Shut by its own weight, this cover closes a teapot's mouth, lets air in during the pour and carries the knob. It lies in a rebate 80.6 mm across and 1 mm deep round a 74 mm bore, and should finish flush. A hinge tab 16 mm wide is soldered on top of its edge, 33.5 to 38.6 mm behind the axis, and turns about a pin 40.3 mm behind the axis and 3.3 mm above the seat; at 86 degrees open, the weight must lie past the pin. The knob, 7 g with its stud, has a flat foot 18.6 mm across and a rim 28 mm across, and is clamped by an M3 stud with a 7 mm washer beneath. Steam must miss the fingers, and with the lid open the knob may be pushed sideways, along the pin, with 20 N, 34 mm out from the face that sits in the rebate; 1,000 a year.

Staying open depends on where the weight lies, so the lid is a dome and not a flat plate. It rises 13.2 mm, which puts the centre of mass of lid and knob about 4.2 mm above the pin and 39 mm ahead of it. That is 6 degrees, so at 86 degrees open it is 2 degrees past balance.

The lid is spun from nickel silver, with bends of 8 mm radius and more. Its flat brim is 79.2 mm across, 0.7 mm clear of the rebate all round. The sheet is 1 mm thick because the brim alone carries the lid on its hinge. For the same twist, 0.8 mm would raise the stress there by half. The 20 N push still needs a test, with the lid open, when no seat helps the brim.

The top is flat over 18.6 mm for the knob, with a 3.2 mm hole for the stud. A 1.5 mm vent sits on the spout's side, 8 mm outside the knob's rim, where the dome slopes, so steam blows forward.

The part in OpenSCAD (millimetres):

```openscad
// Lid.

$fn = 96;

LID_T = 1;  // the brim alone carries the lid on its hinge
LID_R = 39.6;
DOME = [9.3, [50, -10], [10, -59], [8, 69]];  // lengths of lines, [radius, turn] of arcs
VENT_D = 1.5;
VENT_AT = 23;  // along the dome toward the spout: it blows forward, clear of the fingers
STUD_HOLE = 3.2;
ARC_STEPS = 24;

function way(angle) = [cos(angle), sin(angle)];
function left(angle) = [-sin(angle), cos(angle)];
function last(points) = points[len(points) - 1];

// The points of tangent lines and arcs from start, moved to the left by inset.
function curve(start, heading, steps, inset = 0, i = 0) =
    i == len(steps) ? [start + inset * left(heading)]
    : is_list(steps[i]) ?
        let (
            turn = steps[i][1],
            radius = sign(turn) * steps[i][0],
            centre = start + radius * left(heading)
        )
        concat(
            [for (k = [0 : ARC_STEPS - 1])
                centre - (radius - inset) * left(heading + turn * k / ARC_STEPS)],
            curve(centre - radius * left(heading + turn), heading + turn, steps, inset, i + 1)
        )
    : concat(
        [start + inset * left(heading)],
        curve(start + steps[i] * way(heading), heading, steps, inset, i + 1)
    );

DOME_FOOT = last(curve([0, 0], 0, DOME));
DOME_H = LID_T - DOME_FOOT[1];

function lid_line(inset = 0) =
    curve([0, DOME_H], 0, concat(DOME, [LID_R - DOME_FOOT[0]]), -inset);

module spun(outside, inside) {
    rotate_extrude($fn = 240)
        polygon(concat(outside, [for (i = [len(inside) - 1 : -1 : 0]) inside[i]]));
}

// Places its children on the outside of the dome at the vent.
module vent() {
    flat = DOME[0];
    crown = DOME[1];
    shoulder = DOME[2];
    past_crown = VENT_AT - flat - crown[0] * abs(crown[1]) * PI / 180;
    turn = -past_crown / shoulder[0] * 180 / PI;
    at = last(curve([0, DOME_H], 0, [flat, crown, [shoulder[0], turn]]));
    translate([at[0], 0, at[1]])
        rotate([0, -(crown[1] + turn), 0])
            children();
}

difference() {
    spun(lid_line(), lid_line(LID_T));

    // stud hole
    cylinder(d = STUD_HOLE, h = DOME_H + LID_T);

    // vent hole
    vent()
        cylinder(d = VENT_D, h = 4 * LID_T, center = true);
}
```
